In the roll joint of a robot's forearm, a steel lug on a loose ring must be stopped softly from both directions. The lug sweeps radii of 35.1 to 41 mm about the roll axis and brings 9.7 J; the force should stay near 2.5 kN. Room for the cushion is a bed of 43 mm radius, 16 mm long, outside a shaft of 35 mm radius. An 8 mm steel pin stands radially in the middle of the bed, 6.25 mm from its rear lip, reaches in to 35.5 mm radius and takes the force. The lug reaches 12.25 mm forward of that lip. To leave the joint its full travel, the cushion may reach at most 44° to each side of the pin. The joint is closed and indoors; plan for 1,500 a year.

At 2.5 kN, 9.7 J needs a stroke of 2 × 9.7 / 2,500 = 7.8 mm. A curved bar reaching 40° to each side of the pin has about 23 mm of polyurethane between its end and the pin, so it is squeezed by only a third.

The bar is 7.5 mm thick, from 35.5 to 43 mm radius. It lies against the bed, which stops it from buckling outward, and clears the turning shaft by 0.5 mm at rest. Squeezed by a third, it would thicken by about a fifth, or 1.7 mm, so in a crash it bears on the shaft too, and the force may pass 2.5 kN. The lug covers 5.5 mm of that thickness over a width of 12 mm: 2,500 / 66 = 38 MPa. At the pin it bears on only 8 × 7.5 = 60 mm²: 42 MPa. That calls for a hard grade, 60 Shore D, and a crash test.

One bar serves both directions, because the pin goes through its middle. The cross hole is 7.7 mm, so the buffer grips the pin and needs no glue; after a crash it pulls off. It is milled from slab and drilled across.

The model, in build123d:

```python
"""Roll stop buffer. The roll axis is z, the pin stands at +y, and the bed's rear lip lies at z = 12.25."""

import math
from collections import namedtuple
from build123d import *

DRAFT = 2
LEAD_IN = 0.4  # chamfer at the mouth of a seat
REAM_STOCK = 0.2
PITCH = {3: 0.5, 4: 0.7, 5: 0.8, 6: 1, 8: 1.25, 10: 1.5, 12: 1.75}
Cut = namedtuple("Cut", "side level spots d depth kind cored fine", defaults=("drill", 0, 0))
CENTRE = [(0, 0)]


def polar(radius, angle, centre=(0, 0)):
    return centre[0] + radius * math.cos(math.radians(angle)), centre[1] + radius * math.sin(math.radians(angle))


def bar_end(r, half, corner):
    """The angle from the middle of a curved bar to the centres of its corners."""
    return half - math.degrees(corner / r)


def curved_bar(r, width, half, corner):
    """An outline along a circle, which reaches the angle half to both sides of +v."""
    left, right = ([(*polar(r + s * side * (width / 2 - corner) + 0.01, 90 + side * bar_end(r, half, corner)), corner) for s in (1, -1)] for side in (1, -1))
    return [(0, 0, r + width / 2), *left, (0, 0, width / 2 - r), *right]


def slope(length, angle=DRAFT):
    return length * math.tan(math.radians(angle))


ROLL_PIN, RUBBER_TIGHT = (8, 24), 0.3
SLOT_TRAVEL = 4  # between the centres of a slot's ends; this part has no slots
BLOCK_CORNER = 0.8
ROLL_BUFFER_D, ROLL_BUFFER_T, ROLL_BUFFER_W, ROLL_BUFFER_HALF = 86, 7.5, 12, 40
ROLL_BUFFER = curved_bar((ROLL_BUFFER_D - ROLL_BUFFER_T) / 2, ROLL_BUFFER_T, ROLL_BUFFER_HALF, BLOCK_CORNER)  # 60 Shore D
ROLL_BUFFER_HOLE = Cut("+Y", ROLL_BUFFER_D / 2, [(0, ROLL_BUFFER_W / 2)], ROLL_PIN[0] - RUBBER_TIGHT, ROLL_BUFFER_T + 0.5)


def point(axis, level, u=0, v=0):
    """The place (u, v) in the plane that crosses the axis at that level."""
    return Vector({"X": (level, u, v), "Y": (u, level, v), "Z": (u, v, level)}[axis[-1]])


def way(side):
    return point(side, -1 if side[0] == "-" else 1)


def arcs_of(arcs, inset=0):
    """Start, middle, end, centre and radius of each arc of an outline."""
    arcs = [(u, v, r - inset) for u, v, r in arcs]
    normals = [math.degrees(math.atan2(b[1] - a[1], b[0] - a[0]) - math.acos((a[2] - b[2]) / math.dist(a[:2], b[:2])))
               for a, b in zip(arcs, arcs[1:] + arcs[:1])]
    found = []
    for (u, v, r), enter, leave in zip(arcs, normals[-1:] + normals, normals):
        sweep = (leave - enter) % 360 if r > 0 else -((enter - leave) % 360)
        found.append((*(polar(r, enter + sweep * t, (u, v)) for t in (0, 0.5, 1)), (u, v), r))
    return found


def outline(arcs, level, inset=0, axis="Y"):
    """The sketch of an outline."""
    bends = [[point(axis, level, *p) for p in arc[:3]] for arc in arcs_of(arcs, inset)]
    edges = []
    for bend, following in zip(bends, bends[1:] + bends[:1]):
        edges += [Edge.make_three_point_arc(*bend), Edge.make_line(bend[2], following[0])]
    return Face(Wire(edges))


def pad(arcs, start, end, inset=0, axis="Y", mode=Mode.ADD):
    """Extrudes an outline between two levels."""
    extrude(outline(arcs, start, inset, axis), amount=abs(end - start), dir=point(axis, end - start).normalized(), mode=mode)


def rods(axis, d, start, end, spots=CENTRE, mode=Mode.ADD, taper=0):
    """Round bosses or holes between two levels; with taper they narrow toward the end."""
    planes = [Plane(point(axis, start, *p), z_dir=point(axis, end - start)) for p in spots]
    length = abs(end - start)
    add([Solid.make_cone(d / 2, d / 2 - slope(length, taper), length, p) if taper else Solid.make_cylinder(d / 2, length, p) for p in planes], mode=mode)


def pitch_of(cut):
    return cut.fine or PITCH.get(cut.d)


def core_depth(cut):
    """The drill goes three pitches past a thread, and a little past a reamer."""
    return cut.depth + (3 * pitch_of(cut) if cut.kind == "tap" else 1)


def machine(cuts):
    """Drills, taps and bores; seats get their lead-in."""
    for cut in cuts:
        r = cut.d / 2
        wall = [(r, 0), (r, cut.depth)]
        if cut.kind == "tap":
            wall += [(r - pitch_of(cut) / 2, cut.depth), (r - pitch_of(cut) / 2, core_depth(cut))]
        if cut.kind == "ream":
            wall += [(r - REAM_STOCK / 2, cut.depth), (r - REAM_STOCK / 2, core_depth(cut))]
        if cut.kind == "seat":
            wall = [(r + LEAD_IN, 0), (r, LEAD_IN), (r, cut.depth)]
        section = [(0, 0), (r, 0), (0, cut.depth)] if cut.kind == "mark" else [(0, 0), *wall, (0, wall[-1][1])]
        tool = Solid.revolve(Face(Wire.make_polygon([(x, 0, -z) for x, z in section])), 360, Axis.Z)
        add([at * tool for at in mouths(cut)], mode=Mode.SUBTRACT)


def stand(side, level, spot=(0, 0), toward=0):
    """A place on a face: z points out of it, and x lies at that angle in its plane."""
    return Plane(point(side, level, *spot), x_dir=point(side, 0, *polar(1, toward)), z_dir=way(side)).location


def mouths(cut, lift=0):
    """The places at a pattern's holes, lifted out of them by so much."""
    return [stand(cut.side, cut.level, spot) * Pos(0, 0, lift) for spot in cut.spots]


edge = ROLL_BUFFER
thickness = ROLL_BUFFER_W
holes = ()
windows = ()
slots = ()
cuts = [ROLL_BUFFER_HOLE]

with BuildPart() as part:
    for shape, mode in ((edge, Mode.ADD), *((w, Mode.SUBTRACT) for w in windows)):
        if isinstance(shape, list):
            pad(shape, 0, thickness, axis="Z", mode=mode)
        else:
            rods("Z", shape, 0, thickness, mode=mode)
    for d, spots in holes:
        rods("Z", d, 0, thickness, spots, Mode.SUBTRACT)
    for d, spots in slots:
        with BuildSketch():
            with Locations(*spots):
                SlotCenterToCenter(SLOT_TRAVEL, d)
        extrude(amount=thickness, mode=Mode.SUBTRACT)
    machine(cuts)

result = part.part
```
